The outer half of a toy robot's left boot closes over the foot drive and takes the outer ends of its pins; 100,000 are needed a year, for indoor play with kicks and drops. From the floor below the knee, at the robot's middle (x outward, y back, z up), the inner half meets it on a plane at x 32.8, less 0.06 mm per mm of height. Two 3 mm knee pins, 28 mm long and centred on x 27.5, lie at z 90.5, y 0 and y 12, the second loaded mainly up and down, with moving parts between x 18 and 37. A 12 mm toe roller, 12 mm wide, on a 2 mm pin 20 mm long, both centred on x 32.4, is at y -26.3, z 6; 25 mm wheels at y 18, z 12.5 reach x 46.8; and the gearbox has 3.4 mm pegs at x 40.1, at (y 7.6, z 59.5) and (y 0.7, z 38.5). The foot takes 20 N pushes at z 10 and a 67 N pull, down on the ankle's outer face at x 52.7.

A sideways push of 20 N acts 80 mm below the knee: 1.6 N m, which the pin's two seats take about 24 mm apart, at 67 N each. The pin enters this half by 4.2 mm, so its seat sees 5 MPa, which ABS carries. The 67 N pull loads it harder, as it acts 25 mm outside the pin's middle: if the knee pin takes it alone, this seat sees 67 × 25 / 24 + 67 / 2 = 103 N, or 8 MPa, which ABS carries too.

The shell is 2 mm thick and moulded along x. The knee pin's seat is only 0.02 mm over size and sets the two halves. The second pin has a slot, 0.5 mm longer fore and aft, so the two seats don't fight over their spacing, yet it is close up and down, where most of the load acts.

A lip of half the wall, 1.2 mm high, runs along the rim and enters the inner half, so the seam can't step. Four posts take screws from the inner side, out of sight.

The openings for fork, roller and wheels lean 3.5° where the mould's halves shut on each other. The sole clears the floor by 2.3 mm and drops to about 1 mm at the heel, to catch a backward tilt.

The model, in CadQuery:

```python
"""Left boot outer."""

import math
import cadquery as cq

WALL = 2.0  # head, torso and legs
DRAFT = 1.2  # degrees, on outside faces
BOSS_DRAFT = 0.6  # degrees
SHUT_DRAFT = 3.5  # degrees, on the edges of notches in the shells, where the mould's halves shut on each other
SEAM = 0.08  # each rim stops this short of the split, so that the bosses meet first
SCREW_D = 2.3
PILOT_D = 1.8
POST_D = 4.6
PIN_SEAT = 0.02
LAP_H, LAP_PLAY = 1.2, 0.06  # the boots' rims lap by half a wall
SLOT_PLAY = 0.5  # of two close seats one is a slot, so much longer than wide
SEAM_X, SEAM_LEAN = 32.8, 0.06
KNEE_Z = 90.5
LINK_Y = 12
TONGUE_W, TONGUE_R, KNEE_X = 19, 11.5, 27.5
KNEE_PIN_D, KNEE_PIN_L = 3, 28
SHIN_ROWS = [
    (22, 20, 19, -13, 30.6, 15, 14.5, 7, 8),
    (34, 21.3, 20.4, -13.2, 30.6, 15.4, 14.9, 7, 8),
    (43, 21.5, 20.4, -13.6, 30, 15.2, 14.6, 7, 8),
    (51, 21.2, 19.5, -15, 29, 14.2, 13.5, 8, 8),
    (63, 19.6, 17.8, -18.2, 27.3, 12.9, 12.2, 8, 8),
    (72, 18, 17.1, -21.2, 25.5, 13, 12.2, 7, 7.5),
    (80, 17, 16.8, -23, 23.6, 13.3, 12.4, 6, 7),
    (96, 16.4, 17.4, -23, 20.6, 13, 12.4, 6, 5),
]
FOOT_ROWS = [
    (0, 22.6, 20.6, -45, 36.6, 13.8, 12.8, 11, 7),
    (7, 25.3, 23.3, -46.9, 39.5, 15, 14.3, 11, 7),
    (10, 25.2, 23.4, -46.8, 39.5, 15, 14.5, 11, 7),
    (25.3, 23.2, 20.9, -41.3, 37.5, 14.2, 13.6, 13, 7),
    (30.3, 21, 19, -35.5, 34.5, 12.5, 12, 12, 7),
    (37.5, 17, 15, -14, 28, 11, 10.5, 7, 6),
]
INSTEP_ROWS = [(29, 11.5, 11.5, -28.5, -4, 8.3, 8.3, 5, 3), (40.3, 9.6, 9.6, -22.3, -4, 7, 7, 4, 3), (43.6, 9.2, 9.2, -12.5, -2, 7.5, 7.5, 2.5, 2.5)]
SOLE_Z = 2.3
HEEL = [(20, SOLE_Z, 0), (45, 0.45, 0)]  # the sole drops behind the wheels, so that the heel catches a backward tilt
BOOT_SIDE = [(-60, SOLE_Z, 0), *HEEL, (45, 72.6, 0), (21, 85, 3), (18.2, 94.3, 1.5), (0, 94.3, 0), (-7, 87.5, 0), (-16.5, 87.5, 1.5), (-25, 80.8, 0), (-60, 80, 0)]
ANKLE_Y, ANKLE_Z, ANKLE_R, ANKLE_X, ANKLE_W = 5.5, 35.5, 12, 29.7, 48
KNEE_R, KNEE_W = 8.8, 37
FOOT_PAD, FOOT_PAD_H = [(-25, 13, 2), (25, 13, 2), (25, 21.5, 1.5), (-21, 21.5, 1.5)], 0.7  # a raised strip along each side, under the ankle
BOOT_SCREWS = [(39, -34.8, 12.2), (38, -8.4, 50), (34.5, 13, 79), (38, 29.7, 25.7)]
ROLLER_D, ROLLER_W, ROLLER_X, ROLLER_Y = 12, 12, 32.4, -26.3
ROLLER_PIN_D, ROLLER_PIN_L = 2, 20
DRIVE_X = 31
AXLE_Y = 18
WHEEL_D = 25
WHEEL_W = 6
WHEEL_X = 12.8
CASE_WALL = 1.4
CASE_ROOM = 7.7
CASE_PEGS, CASE_PEG_D = [(-10.4, 47), (-17.3, 26)], 3.4
X, Z = cq.Vector(1, 0, 0), cq.Vector(0, 0, 1)


def tan(degrees):
    return math.tan(math.radians(degrees))


def seam_x(z):
    return SEAM_X - SEAM_LEAN * z


def side(y, z, x):
    return cq.Vector(x, y, z)


def leg_side(y, z, x):
    return cq.Vector(x + seam_x(z), y, z)


def leg_plan(x, y, z):
    return cq.Vector(x + seam_x(z), y, z)


def oblong(u0, u1, v0, v1, r=0):
    return [(u0, v0, r), (u1, v0, r), (u1, v1, r), (u0, v1, r)]


def mitres(points):
    """For each corner: the step that moves both its sides inward by 1, and whether it is convex."""
    flat = [cq.Vector(u, v, 0) for u, v, _ in points]
    hand = math.copysign(1, sum(a.cross(b).z for a, b in zip(flat, flat[1:] + flat[:1])))
    found = []
    for before, here, after in zip(flat[-1:] + flat[:-1], flat, flat[1:] + flat[:1]):
        a, b = (Z.cross(run.normalized()) * hand for run in (here - before, after - here))
        found.append(((a + b) * (1 / max(1 + a.dot(b), 0.3)), a.cross(b).z * hand > 0))
    return found


def shrunk(points, inset):
    """The outline moved inward; inset is one size, or one for each corner."""
    insets = inset if isinstance(inset, list) else [inset] * len(points)
    return [(u + step.x * d, v + step.y * d, r and max(r - d if convex else r + d, 0.4)) for (u, v, r), (step, convex), d in zip(points, mitres(points), insets)]


def outline(points, view, station=0):
    """A closed wire of lines with rounded corners; a curve runs through points whose radius is None."""
    spots = [view(u, v, station) for u, v, _ in points]
    corners = []
    for k, (here, (_, _, r)) in enumerate(zip(spots, points)):
        a, b = spots[k - 1] - here, spots[(k + 1) % len(spots)] - here
        if r:
            half = a.getAngle(b) / 2
            cut = min(r / math.tan(half), 0.46 * a.Length, 0.46 * b.Length)
            a, b = a.normalized(), b.normalized()
            corners.append([here + a * cut, here + (a + b).normalized() * (cut * (1 - math.sin(half)) / math.cos(half)), here + b * cut])
        else:
            corners.append([here])
    edges, run = [], [corners[0][-1]]
    for corner, (_, _, r) in zip(corners[1:] + corners[:1], points[1:] + points[:1]):
        run.append(corner[0])
        if r is not None:
            edges.append(cq.Edge.makeLine(*run) if len(run) == 2 else cq.Edge.makeSpline(run, parameters=list(range(len(run)))))
            if r:
                edges.append(cq.Edge.makeThreePointArc(*corner))
            run = [corner[-1]]
    return cq.Wire.assembleEdges(edges)


def stack(points, view, levels):
    """A ruled loft of one outline through levels (station, inset)."""
    return cq.Solid.makeLoft([outline(shrunk(points, inset), view, station) for station, inset in levels], True)


def wedge(points, view, reach, inset=0):
    """An extrusion to both sides of a split, with draft both ways."""
    lean = inset + reach * tan(DRAFT)
    return stack(points, view, [(-reach, lean), (0, inset), (reach, lean)])


def eased(rows, step):
    """Rows at even steps, on curves that pass through the given ones and never overshoot them."""
    rates = [[(v - u) / (b[0] - a[0]) for u, v in zip(a, b)] for a, b in zip(rows, rows[1:])]
    slopes = [rates[0], *([2 * p * q / (p + q) if p * q > 0 else 0 for p, q in zip(a, b)] for a, b in zip(rates, rates[1:])), rates[-1]]
    count, found = round((rows[-1][0] - rows[0][0]) / step), []
    for i in range(count + 1):
        at = rows[0][0] + (rows[-1][0] - rows[0][0]) * i / count
        k = min(sum(row[0] <= at for row in rows) - 1, len(rows) - 2)
        h = rows[k + 1][0] - rows[k][0]
        t = (at - rows[k][0]) / h
        found.append([(1 + 2 * t) * (1 - t) ** 2 * a + t * (1 - t) ** 2 * h * p + t * t * (3 - 2 * t) * b + t * t * (t - 1) * h * q for a, b, p, q in zip(rows[k], rows[k + 1], slopes[k], slopes[k + 1])])
    return found


def body(rows, section, view, inset=0, step=0):
    """A loft along z through rows: smooth, with a section at each step, or else faceted. With inset, the room inside a wall."""
    rows = eased(rows, step) if step else rows
    shapes, wires = [section(*row[1:]) for row in rows], []
    for k, (row, points) in enumerate(zip(rows, shapes)):
        low, high = max(k - 1, 0), min(k + 1, len(rows) - 1)
        leans = [cq.Vector(b[0] - a[0], b[1] - a[1], 0).dot(way.normalized()) / (rows[high][0] - rows[low][0]) for a, b, (way, _) in zip(shapes[low], shapes[high], mitres(points))]
        wires.append(outline(shrunk(points, [inset * min(math.hypot(1, lean), 3) for lean in leans]), view, row[0]))
    return cq.Solid.makeLoft(wires, not step)


def limb(crown, edge):
    """The section of a limb: crowned front and back, flat sides, four bevels."""

    def section(inner, outer, fore, aft, face_in, face_out, bevel, back_bevel):
        def half(way, width, face):
            return [(way * face, fore + crown * face, edge), (way * width, fore + crown * face + bevel, edge), (way * width, aft - crown * face - back_bevel, edge), (way * face, aft - crown * face, edge)]

        return [*half(1, outer, face_out), (0, aft, None), *reversed(half(-1, inner, face_in)), (0, fore, None)]

    return section


def turned(profile, at):
    """A revolve of (radius, station, corner radius) about the axis from at along x."""
    at = cq.Vector(at)
    points = [(max(r, 0), h, corner) for r, h, corner in profile]
    points += [(0, points[k][1], 0) for k in (-1, 0) if points[k][0] > 1e-6]
    spoke = cq.Vector(0, -0.6, 1).normalized()
    wire = outline(points, lambda r, h, _: at + spoke * r + X * h)
    return cq.Solid.revolve(cq.Face.makeFromWires(wire), 360.0, at, at + X)


def rod(at, *steps):
    """A round solid along x through steps (station, diameter)."""
    return turned([(d / 2, h, 0) for h, d in steps], at)


def boss(at, d, length=45):
    """A boss from its free end toward the wall that carries it."""
    return rod(at, (0, d), (length, d + 2 * length * tan(BOSS_DRAFT)))


def pilot(at, depth):
    return rod(at, (-0.5, SCREW_D + 0.7), (0.4, PILOT_D + 0.08), (depth, PILOT_D + 0.08 - 2 * depth * tan(BOSS_DRAFT)))


def slot(at, *steps):
    """A rod that is drawn out by SLOT_PLAY along y."""
    wires = [cq.Workplane("YZ", origin=at).workplane(offset=h).slot2D(d + SLOT_PLAY, d).val() for h, d in steps]
    return cq.Solid.makeLoft(wires, True)


def socket_hole(at, d, depth, shape=rod, seat=2.8):
    """A blind hole with a lead-in: straight as deep as its seat, and drafted from there on. As a slot it holds only across its line."""
    return shape(at, (-0.3, d + 1.2), (0.3, d), (seat, d), (depth, d - 2 * (depth - seat) * tan(BOSS_DRAFT + 0.1)))


def slab(x0, x1):
    """All that lies between two distances from the split."""
    low, high = -90, 320
    points = [(seam_x(low) + x0, low), (seam_x(low) + x1, low), (seam_x(high) + x1, high), (seam_x(high) + x0, high)]
    return cq.Workplane("XZ").polyline(points).close().extrude(90, both=True).val()


def round_boss(at, r, width, inset=0):
    """A round boss on both sides of a limb, with a dished face."""
    half = [(r, 0, 0), (r - 0.7, width / 2, 1.2), (r - 2.8, width / 2, 0), (r - 3.6, width / 2 - 0.7, 0), (0, width / 2 - 0.7, 0)]
    if inset:
        half = [(r - inset, 0, 0), (r - 0.7 - inset, width / 2 - 0.4 - inset, 0)]
    return turned([(a, -h, corner) for a, h, corner in reversed(half[1:])] + half, at)


def boot_form(inset=0):
    shin = body(SHIN_ROWS, limb(0.07, 1.8), leg_plan, inset, 4.6)
    foot = body(FOOT_ROWS, limb(0.22, 6), leg_plan, inset)
    if not inset:
        pad = body(FOOT_ROWS, limb(0.22, 6), leg_plan, -FOOT_PAD_H).intersect(wedge(FOOT_PAD, leg_side, 30)).clean()
        foot = foot.fuse(pad)
    instep = body(INSTEP_ROWS, limb(0.05, 1.2), leg_plan, inset)
    boot = shin.fuse(foot).fuse(instep).intersect(wedge(BOOT_SIDE, leg_side, 35, inset)).clean()
    return boot.fuse(round_boss((ANKLE_X, ANKLE_Y, ANKLE_Z), ANKLE_R, ANKLE_W, inset)).fuse(round_boss((KNEE_X, 0, KNEE_Z), KNEE_R, KNEE_W, inset))


def across(points, x0, x1, z):
    """A notch in both halves of a leg, from x0 to x1, with draft away from the seam at height z."""
    x = seam_x(z)
    return stack(points, side, [(x0, (x - x0) * tan(SHUT_DRAFT)), (x, 0), (x1, (x1 - x) * tan(SHUT_DRAFT))])


def boot_notches():
    """The knee's fork, and the sole's openings for the roller and the wheels."""
    fork = across(oblong(-TONGUE_R - 1.3, LINK_Y + 4.1, 83.1, 110, 1), KNEE_X - TONGUE_W / 2 - 0.3, KNEE_X + TONGUE_W / 2 + 0.3, KNEE_Z)
    roller = across(oblong(ROLLER_Y - 7, ROLLER_Y + 7, -2, 7), ROLLER_X - ROLLER_W / 2 - 0.3, ROLLER_X + ROLLER_W / 2 + 0.3, SOLE_Z)
    reach = WHEEL_X + WHEEL_W / 2 + 0.8
    return [fork, roller, across(oblong(AXLE_Y - 14.5, AXLE_Y + 11.6, -2, 7), DRIVE_X - reach, DRIVE_X + reach, SOLE_Z)]


def boot_seats():
    """Where the boot half takes pins and pegs: the mouth, the hole's diameter, its depth and its shape. The second knee pin, at LINK_Y, has a slot, across its load."""
    knee, roller = TONGUE_W / 2 + 0.2, ROLLER_W / 2 + 0.3
    seats = [((KNEE_X + knee, y, KNEE_Z), KNEE_PIN_D + PIN_SEAT, KNEE_PIN_L / 2 + 0.2 - knee, shape) for y, shape in ((0, rod), (LINK_Y, slot))]
    seats += [((ROLLER_X + roller, ROLLER_Y, ROLLER_D / 2), ROLLER_PIN_D + 0.15, ROLLER_PIN_L / 2 + 0.2 - roller, rod)]
    return seats + [((DRIVE_X + CASE_ROOM + CASE_WALL + 0.1, AXLE_Y + y, WHEEL_D / 2 + z), CASE_PEG_D + 0.2, depth, rod) for (y, z), depth in zip(CASE_PEGS, (5.8, 10.5))]


def boot_lap():
    """The lip on the outer half's rim."""
    return boot_form(WALL / 2 + LAP_PLAY).intersect(slab(-LAP_H, 2 * SEAM)).clean()


def make_left_boot_outer():
    seats = boot_seats()
    bosses = [boss(at, POST_D) for at in BOOT_SCREWS] + [boss(at, d + 2.4) for at, d, *_ in seats]
    holes = [pilot(at, 7.3) for at in BOOT_SCREWS] + [socket_hole(*seat) for seat in seats]
    other_half = slab(SEAM - 90, SEAM)
    lost = boot_form(WALL).fuse(other_half.cut(boot_lap())).cut(*bosses)
    return boot_form().cut(lost).cut(*boot_notches()).cut(*holes)


result = cq.Workplane(obj=make_left_boot_outer())
```
